- Job: keep the shut handle of a toggle hook from shaking open on a spraying drone. A thumb must free it, without tools.
- Datum: the midpoint between two screw holes on the flat top of the hook's bracket; y outward, z up.
- The holes take 4.2 mm screws and lie 10 mm to either side. The flat top ends at about y 18.
- The handle turns on a shaft at y 34, z -61. Shut, it stands upright: its tip is at z -5.2 and its outer face at y 45.5, with a 4 mm corner radius. It is 42 mm wide.
- It opens outward through 90° and must snap in by itself when pushed shut.
- The hook's own pull holds it closed, so only vibration and knocks reach this part.
- Rain, crop chemicals, daily hosing; opened several times a day.
- 8,000 a year.

The part has to hold, yield to a thumb and let the handle in, so one leaf spring does all three. It is 0.5 mm hard-rolled 301 stainless, 30 mm wide, blanked from strip and formed without later hardening.

From the screws it runs outward over the handle's tip, turns down just outside the handle's face and overlaps the tip by about 7 mm. The end then turns outward and up at 35°. A closing handle meets this ramp and lifts the leaf, and the same lip is the thumb tab.

Square corners of 0.5 mm steel at the lip's end could cut a thumb or tear a glove. Both corners are therefore rounded to 5 mm in the blank, and the lip's edges are deburred.

The leaf must rise about 8.5 mm over a free length of 40 mm. That bends it to 3 x 195,000 x 0.5 x 8.5 / (2 x 40²) = 780 MPa, which hard 301 withstands and soft stainless wouldn't. Bends have a 2 mm inside radius, four times the thickness, so that the hard strip doesn't crack.

CAD program (CadQuery, mm):

```python
"""Hook catch. The brief's datum lies at (0, 184, 573.2) here; Y is outward and Z up, as in the brief."""

import math
import cadquery as cq


def polar(r, angle, about=(0, 0)):
    return about[0] + r * math.cos(math.radians(angle)), about[1] + r * math.sin(math.radians(angle))


ARM_Z = 524
CLAMP_HALF_H = 45
DECK_TOP = ARM_Z + CLAMP_HALF_H
PANEL_SCREWS = [(-10, 184), (10, 184)]
PANEL_WALL = 2.2
HOOK_T = 2
HOOK_TOP_Z = DECK_TOP + PANEL_WALL
PANEL_HOLE = 4.6
LEAF_T = 0.5
LEAF_HALF = 15
LEAF_R = 2
LEAF_RAMP = 35
LEAF_CORNER = 5
LEAF_Z = HOOK_TOP_Z + HOOK_T + LEAF_T / 2
LEAF_LINE = [(176, LEAF_Z), (230.3, LEAF_Z), (230.3, 559), polar(19, LEAF_RAMP, (230.3, 559))]


def edges_at(*points):
    """Selects the bend edges through the given (y, z) points."""
    first, second = [cq.selectors.NearestToPointSelector((0, y, z)) for y, z in points]
    return first + second


start, top_bend, low_bend, tip = LEAF_LINE
half_t = LEAF_T / 2

# Sharp corners of the two bends, half the sheet's thickness off the middle line
half_angle = (90 - LEAF_RAMP) / 2
mitre = half_t / math.sin(math.radians(half_angle))
top_outer = (top_bend[0] + half_t, top_bend[1] + half_t)
top_inner = (top_bend[0] - half_t, top_bend[1] - half_t)
low_inner = polar(mitre, LEAF_RAMP + half_angle, low_bend)
low_outer = polar(-mitre, LEAF_RAMP + half_angle, low_bend)

outline = [
    (start[0], start[1] + half_t),
    top_outer,
    low_inner,
    polar(half_t, LEAF_RAMP + 90, tip),
    polar(half_t, LEAF_RAMP - 90, tip),
    low_outer,
    top_inner,
    (start[0], start[1] - half_t),
]

catch = (
    cq.Workplane("YZ")
    .polyline(outline)
    .close()
    .extrude(LEAF_HALF, both=True)
    .edges(edges_at(top_inner, low_inner))
    .fillet(LEAF_R)
    .edges(edges_at(top_outer, low_outer))
    .fillet(LEAF_R + LEAF_T)
)

screw_holes = (
    cq.Workplane("XY", origin=(0, 0, LEAF_Z - 1))
    .pushPoints(PANEL_SCREWS)
    .circle(PANEL_HOLE / 2)
    .extrude(2)
)
catch = catch.cut(screw_holes)

# spares thumb and glove; the lip's edges are deburred too
catch = catch.faces(">Y").edges("not |X").fillet(LEAF_CORNER)

result = catch
```
